- Carries the rotor of a servo motor: 3000 rpm, 34.4 N m peak, 800 N radial at x = −25.
- Datum: mounting face x = 0, rearward positive.
- Customer's side: 24 j6 × 50 end with its shoulder at x = 0, key 8 × 7 × 32, M8 end thread.
- Bearings: bore 30 at x = 10 to 26, held both ways; bore 20 at x = 198.4 to 212.4, held both ways on the shaft. A seal lip may run on 30 mm at x = 1 to 8.
- Rotor core: bore 27.94, x = 39.75 to 192.75, pushed on from the rear, located by a 4 × 4 × 144 key standing 1.5 mm proud.
- Balance rings, 4 mm wide: bore 35.92 just ahead of the core, fitted from the front; bore 27.92 just behind it.
- Encoder: bore 10, x = 217.3 to 227, drawn on by an M4 screw.
- 5,000 a year, about 115 °C.

Everything is fitted from one end or the other, so the diameters step down both ways from a 36 mm collar. The collar stops the front bearing on one side and the core on the other, and carries the front balance ring.

C45 turned from bar is strong enough. At the shoulder in the mounting face a relief leaves 23.5 mm, where 800 N × 25 mm gives 16 MPa in bending. The peak torque adds 13.5 MPa in torsion, which makes an equivalent stress of 28 MPa, against a yield point of about 300 MPa. Bearing journals are ground to k5. Reliefs beside the shoulders let the wheel run out.

Circlip grooves, 28.6 and 19 mm across, hold the bearings against their shoulders. The front one lies ahead of its bearing, between it and the seal's land. At 3000 rpm a lip runs on that land at 4.7 m/s, which calls for about 55 HRC; plain C45 is far softer and would wear into a groove. The land is therefore induction-hardened to 55 HRC, which C45 reaches, and then ground. Every shaft gets this, since any motor may be given the seal.

The customer's keyway is open at the end and 40 mm long, so the square-ended key clears the cutter's round run-out. The core's keyway is 2.5 mm deep. The M8 and M4 holes have 60° countersinks, which also take the centres for turning and grinding. A 9.98 mm stub carries the encoder.

The model, in build123d:

```python
"""Shaft, built along z: z = 0 is the mounting face and +z runs rearward, so z here is the brief's x. Both keyways face +y."""

from math import radians, tan
from build123d import *

LEAD_IN = 0.5
TAP_DRILL = {3: 2.5, 4: 3.3, 8: 6.8}
DRILL_POINT = 140
FRONT_BEARING, FRONT_BEARING_X = (30, 62, 16, 40.3), 10  # 6206-2RS, fixed
REAR_BEARING, REAR_BEARING_X = (20, 47, 14, 28.6), 198.4  # 6204-2RS, sliding
SEAT_PLAY, JOURNAL_GRIP = 0.02, 0.01
FRONT_CLIP, REAR_CLIP = (28.6, 1.6, 1.5), (19, 1.3, 1.2)  # DIN 471: the groove's diameter and width, the clip's thickness
STACK_X = 40
STATOR_SHEET, STATOR_SHEETS = 0.5, 305
ROWS = 6
ROTOR_SHEET, ROW_SHEETS = 1.5, 17  # strip to minus tolerance; each row's pack is bonded to its height, within 0.1, on a keyed mandrel
CORE_SEAT_D = 28
CORE_KEY = 4
CORE_KEY_L = 144
CORE_KEYWAY_DEPTH = 2.5
RING_T = 4
SHAFT_D, SHAFT_OUT, SHAFT_CHAMFER = 24, 50, 0.8
KEY_W = 8
KEY_H = 7
KEYWAY_DEPTH = 4
KEYWAY_L = 40
KEYWAY_W = KEY_W - 0.03  # P9
END_THREAD, END_DRILL = 19, 24
COLLAR_D, SHOULDER_D, RELIEF_W, RELIEF_DEPTH = 36, 26, 2, 0.25
JOURNAL_LEAD, SHOULDER_LEAD = 1, 1.5  # cones that lead seal, bearing and core on
STUB_D, STUB_X, STUB_END_X, STUB_THREAD, STUB_DRILL = 9.98, 215.5, 227, 11.5, 14.5
STACK_L = STATOR_SHEETS * STATOR_SHEET
ROW_L = ROW_SHEETS * ROTOR_SHEET
CORE_X = STACK_X + (STACK_L - ROWS * ROW_L) / 2
CORE_END_X = CORE_X + ROWS * ROW_L
SEAT_END_X = CORE_END_X + RING_T - LEAD_IN
CORE_KEY_X = (CORE_X + CORE_END_X - CORE_KEY_L) / 2
RETAINER_X = FRONT_BEARING_X + FRONT_BEARING[2]
SPRING_X = REAR_BEARING_X + REAR_BEARING[2]
DOWN = (Align.CENTER, Align.CENTER, Align.MAX)


def lean(height, angle):
    return height * tan(radians(angle))


def section(points):
    """Half a section through the z axis, from points (r, z), to be revolved."""
    return Face(Wire.make_polygon([(r, 0, z) for r, z in points]))


def drilled(d, depth, point=DRILL_POINT):
    """The section of a blind hole that runs down from z = 0."""
    return section([(0, 0), (d / 2, 0), (d / 2, -depth), (0, -depth - lean(d / 2, 90 - point / 2))])


def tapped(d, thread, drill):
    """A tapped blind hole that runs down from z = 0."""
    with BuildPart(mode=Mode.PRIVATE) as hole:
        revolve(drilled(TAP_DRILL[d], drill), Axis.Z)
        Cylinder(d / 2, thread, align=DOWN)
    return hole.part


def shaft_profile():
    """Points (r, z) from the driving end to the encoder's stub."""
    end, front, rear = SHAFT_D / 2, (FRONT_BEARING[0] + JOURNAL_GRIP) / 2, (REAR_BEARING[0] + JOURNAL_GRIP) / 2
    collar, seat, shoulder, stub, c = COLLAR_D / 2, CORE_SEAT_D / 2, SHOULDER_D / 2, STUB_D / 2, LEAD_IN
    end_relief, front_relief, rear_relief = (d / 2 - RELIEF_DEPTH for d in (SHAFT_D, FRONT_BEARING[0], REAR_BEARING[0]))
    (front_clip, front_w, _), (rear_clip, rear_w, _) = FRONT_CLIP, REAR_CLIP
    return [
        (end - SHAFT_CHAMFER, -SHAFT_OUT), (end, SHAFT_CHAMFER - SHAFT_OUT), (end, -RELIEF_W), (end_relief, -RELIEF_W), (end_relief, 0), (front - c, 0), (front, JOURNAL_LEAD),  # the seal's land follows, induction-hardened to 55 HRC and then ground
        (front, FRONT_BEARING_X - front_w), (front_clip / 2, FRONT_BEARING_X - front_w), (front_clip / 2, FRONT_BEARING_X), (front, FRONT_BEARING_X),
        (front, RETAINER_X - RELIEF_W), (front_relief, RETAINER_X - RELIEF_W), (front_relief, RETAINER_X), (collar - c, RETAINER_X), (collar, RETAINER_X + c),
        (collar, CORE_X - c), (collar - c, CORE_X), (seat, CORE_X), (seat, SEAT_END_X), (shoulder, SEAT_END_X + SHOULDER_LEAD), (shoulder, REAR_BEARING_X),
        (rear_relief, REAR_BEARING_X), (rear_relief, REAR_BEARING_X + RELIEF_W), (rear, REAR_BEARING_X + RELIEF_W),
        (rear, SPRING_X), (rear_clip / 2, SPRING_X), (rear_clip / 2, SPRING_X + rear_w), (rear, SPRING_X + rear_w),
        (rear, STUB_X - c), (rear - c, STUB_X), (stub, STUB_X), (stub, STUB_END_X - c), (stub - c, STUB_END_X)]


def centre_radius(thread):
    """Of the 60 degree countersink at a tapped end."""
    return 0.6 * thread + 0.2


with BuildPart() as shaft:
    revolve(section([(0, -SHAFT_OUT), *shaft_profile(), (0, STUB_END_X)]), Axis.Z)
    with BuildSketch(Plane.XZ.offset(KEYWAY_DEPTH - SHAFT_D / 2)):
        with Locations((0, -SHAFT_OUT)):
            SlotOverall(2 * KEYWAY_L, KEYWAY_W, rotation=90)
    extrude(amount=-KEY_H, mode=Mode.SUBTRACT)
    # keyway for the core
    with BuildSketch(Plane.XZ.offset(CORE_KEYWAY_DEPTH - CORE_SEAT_D / 2)):
        with Locations((0, CORE_KEY_X + CORE_KEY_L / 2)):
            SlotCenterToCenter(CORE_KEY_L, CORE_KEY + SEAT_PLAY, rotation=90)
    extrude(amount=-CORE_KEY, mode=Mode.SUBTRACT)
    # tapped and countersunk ends, which also take the centres
    for end, d, thread, drill in ((Pos(0, 0, -SHAFT_OUT) * Rot(180, 0, 0), 8, END_THREAD, END_DRILL), (Pos(0, 0, STUB_END_X), 4, STUB_THREAD, STUB_DRILL)):
        with Locations(end):
            add(tapped(d, thread, drill), mode=Mode.SUBTRACT)
            Cone(0, centre_radius(d), lean(centre_radius(d), 60), align=DOWN, mode=Mode.SUBTRACT)

result = shaft.part
```
